A robot turns on its fixed base through 360° and needs a hard stop just beyond each end. The stop must shift sideways, so that the turning lug can approach it from either side.

Heights are from the base's machined top face.
- Below that face is a slot 70.4 mm wide, 156 mm long and 20.2 mm deep.
- A 20 mm plate covers it, with a slot 31 mm wide and 118 mm long.
- The part must slide 43 mm to each side of the middle and mustn't lift out.
- The lug passes at 250 mm radius, from 73 to 124 mm high. It has to meet a 22 mm long elastic sleeve of 29 mm bore, stretched over this part's top end.
- Drive torque at the stop: 4900 N m.
- In an overrun at speed the part may bend, but it mustn't shatter.
- Oily workshop air; 300 a year.

The lug pushes with 4900 / 0.25 = 19.6 kN. The part is a round pin on a round foot, so it can turn freely in its slot and be made on a lathe alone.

The foot is 70 across and 20 thick. It slides with 0.4 mm play across the slot, and the plate above holds it down. Its edge reaches the slot's end after 43 mm, before the shank touches the plate.

The shank is 30 across and 94 long, which puts its top about 21 mm above the lug's lower edge. The force acts some 84 mm above the foot: 19,600 × 84 / 2651 mm³ gives about 620 MPa at the root. Mild steel would yield there at ordinary drive torque. Heat-treated 42CrMo4 just carries it, and is tough enough to bend rather than break in a fast overrun. But a sharp corner between shank and foot would lie just where the stress is highest, and an overrun could start a crack there and snap the pin. So this corner has a 3 mm radius. Standing on the foot, the radius would be 36 across and foul the plate's 31 mm slot. It is therefore sunk into the foot's top face, in a groove 3 deep and 46 across, which leaves 17 mm of foot below and a 12 mm rim for the plate to hold. Blackening keeps rust off. Small chamfers at the ends help the sleeve on.

The part in build123d (millimetres):

```python
"""Stop pin. Z = 0 is the foot's underside, on the slot's floor, 20.2 below the base's machined top face.
BASE_TAIL_TOP (that face) and STOP_TOP are heights above the base's underside."""

import math
from functools import cache
from build123d import *

LEAD_IN = 0.6


def polar(radius, angle, centre=(0, 0)):
    return (centre[0] + radius * math.cos(math.radians(angle)), centre[1] + radius * math.sin(math.radians(angle)))


def sign(side):
    return -1 if side[0] == "-" else 1


def point(side, level, spot=(0, 0)):
    k = "XYZ".index(side[-1])
    return Vector(*spot[:k], level, *spot[k:2])


def on(side, level, spot=(0, 0), aim=0):
    """A place whose Z looks out of that side, with its X at the angle aim."""
    return Plane(point(side, level, spot), point(side, 0, polar(1, aim)), point(side, sign(side))).location


BASE_TAIL_TOP = 190
STOP_PIN = 30
STOP_FOOT = (70, 20)
STOP_ROOT = 3  # the radius at the shank's root, and the depth of the groove that sinks it into the foot, clear of the plate
STOP_GROOVE = (46, 40)  # the groove's outer diameter, at the foot's top face and at its floor
STOP_TOP = 284
JOURNAL = 12
PLANES = {"X": Plane.YZ, "Y": Plane.XZ, "Z": Plane.XY}
SUBTRACT = Mode.SUBTRACT


def outline(corners, radius=0, plane=Plane.XY):
    """A polygon with rounded corners; a corner's third number is its own radius."""
    if sum(p[0] * q[1] - q[0] * p[1] for p, q in zip(corners, corners[1:] + corners[:1])) < 0:
        corners = corners[::-1]
    with BuildSketch(plane, mode=Mode.PRIVATE) as sketch:
        Polygon(*[corner[:2] for corner in corners], align=None)
        for a, b, *own in corners:
            if size := own[0] if own else radius:
                fillet(sketch.vertices().sort_by_distance((a, b, 0))[0], size)
    return sketch.sketch.face()


def plane_at(axis, level):
    return Plane(point(axis, level), PLANES[axis].x_dir, PLANES[axis].z_dir)


def prism(axis, start, end, corners, radius=0, taper=0, grow=0, mode=Mode.ADD):
    """Extrudes an outline along an axis; taper narrows it toward its end."""
    face, way = outline(corners, radius, plane_at(axis, start)), point(axis, 1 if end > start else -1)
    if grow:
        face = Face(face.outer_wire().offset_2d(grow))
    return extrude(face if face.normal_at().dot(way) > 0 else -face, abs(end - start), taper=taper, mode=mode)


def turned(profile, axis="Z", spot=(0, 0), mode=Mode.ADD):
    """Revolves (radius, level) corners about an axis."""
    origin, way, out = point(axis, 0, spot), point(axis, 1), point(axis, 0, (1, 0))
    return revolve(outline(profile, 0, Plane(origin, out, out.cross(way))), Axis(origin, way), mode=mode)


def trim(side, level, frame=Location()):
    """Takes away all that lies beyond a level."""
    split(bisect_by=Plane(frame * on(side, level)), keep=Keep.BOTTOM)


def tap_drill_depth(cut):
    return cut.depth + 2 * cut.pitch


def cutter(cut):
    """The room that a round feature takes, below z = 0."""
    r, deep = cut.d / 2, -cut.depth
    wall = [(r + LEAD_IN, 0), (r, -LEAD_IN)] if cut.kind in ("seat", "ream") else [(r, 0)]
    cone = 1 / math.tan(math.radians(cut.tip / 2))
    if cut.kind == "tap" and not cut.through:
        core, end = r - cut.pitch / 2, -tap_drill_depth(cut)
        floor = [(r, deep), (core, deep), (core, end), (0, end - core * cone)]
    else:
        floor = [(r, deep), (0, deep - r * cone * (cut.kind in ("ream", "drill") and not cut.through))]
    with BuildPart(mode=Mode.PRIVATE) as tool:
        turned([(0, 0), *wall, *floor])
    return tool.part


def machine(cuts):
    """Cuts the listed features into the part that is being built."""
    for cut in cuts:
        if cut.kind == "skim":
            trim(cut.side, cut.level, cut.frame)
        elif cut.kind == "pocket":
            prism(cut.side[1], cut.level, cut.level - sign(cut.side) * cut.depth, cut.spots, cut.d / 2 + 0.5, mode=SUBTRACT)
        else:
            tool = cutter(cut)
            with Locations(*cut.places):
                add(tool, mode=SUBTRACT)


def key_slot(key, level, axis="Z", aim=0):
    """A round-ended keyway in a shaft, with its middle at level."""
    with BuildSketch(Plane(on("+" + axis, level, aim=aim) * Plane.ZY.offset(-key.floor).location), mode=Mode.PRIVATE) as slot:
        SlotOverall(key.length, key.width)
    extrude(slot.sketch, -key.height, mode=SUBTRACT)


def broken(profile):
    """A profile whose corners with a third number are chamfered by it."""
    corners = []
    for before, (r, level, *size), after in zip(profile[-1:] + profile, profile, profile[1:] + profile[:1]):
        here = Vector(r, level)
        corners += [here + (Vector(*p[:2]) - here).normalized() * size[0] for p in (before, after)] if size else [here]
    return [(round(p.X, 4), round(p.Y, 4)) for p in corners]


def lathe_piece(profile, axis, cuts=(), keys=()):
    with BuildPart() as piece:
        turned(profile, axis)
        machine(cuts)
        for key, level in keys:
            key_slot(key, level, axis)
    return piece.part


def stepped(steps, hole=0):
    """A shaft or pipe from (diameter, start, end) steps, with a lead-in at each end."""
    outer = [(d / 2, level) for d, *ends in steps for level in ends]
    mouth = (LEAD_IN,) * (hole > JOURNAL)
    return broken([(hole / 2, outer[0][1], *mouth), (*outer[0], LEAD_IN), *outer[1:-1], (*outer[-1], LEAD_IN), (hole / 2, outer[-1][1], *mouth)])


GROOVE_FLOOR = STOP_FOOT[1] - STOP_ROOT
STOP_PIN_STEPS = [(STOP_FOOT[0], 0, STOP_FOOT[1]), (STOP_GROOVE[0], STOP_FOOT[1]), (STOP_GROOVE[1], GROOVE_FLOOR),
                  (STOP_PIN, GROOVE_FLOOR, STOP_TOP - BASE_TAIL_TOP + STOP_FOOT[1])]
STOP_PIN_PROFILE = [(r, level, STOP_ROOT * (level == GROOVE_FLOOR)) for r, level in stepped(STOP_PIN_STEPS)]  # both corners of the groove's floor are rounded


@cache
def make_stop_pin():
    return lathe_piece(STOP_PIN_PROFILE, "Z")


result = make_stop_pin()
```
